This hatch closes the connector box in a robot's cast base against oil mist and carries a small supply board on its underside. From the centre of the 90 by 140 mm opening, the machined face around it measures 130 by 180 mm and has four M4 threads at 108 by 158 mm, with a rubber gasket pressed to 1.6 mm between; the board, 70 by 56 mm, hangs centrally on four 12 mm M3 standoffs at 62 by 48 mm, its long side along the opening's. One is needed per robot, 1,000 a year, and it is lifted off with the board attached.

A flat plate does the whole job, so I laser cut it from S235 sheet, drill it for the board, and paint it against the mist. It measures 124 by 174 mm, which overlaps the opening by 17 mm on every side. That gives the gasket a full band and stays inside the machined face.

The sheet is 4 mm thick. The screws stand up to 158 mm apart, and a thin sheet would bow between them and let the gasket go slack. The four outer holes are 4.5 mm for M4.

Four 3.4 mm holes at 48 by 62 mm take the standoffs' M3 screws from above. They lie inside the gasket, so their screw heads must close them. The board then has 17 mm of room at each side and 35 mm at each end as it passes through the opening. The corners have an 8 mm radius.

CAD program (CadQuery, mm):

```python
"""Base cover."""

import cadquery as cq

SHEET = 4
HATCH_SIZE = (124, 174)
HATCH_HOLES = (108, 158)
BOARD_HOLES = (48, 62)

cover = (
    cq.Workplane("XY")
    .rect(*HATCH_SIZE)
    .extrude(SHEET)
    .edges("|Z")
    .fillet(8)
    .faces(">Z")
    .workplane(origin=(0, 0, SHEET))
    .rarray(*HATCH_HOLES, 2, 2)
    .hole(4.5)
)

# board screw holes
cover = (
    cover.faces(">Z")
    .workplane(origin=(0, 0, SHEET))
    .rarray(*BOARD_HOLES, 2, 2)
    .hole(3.4)
)

result = cover
```
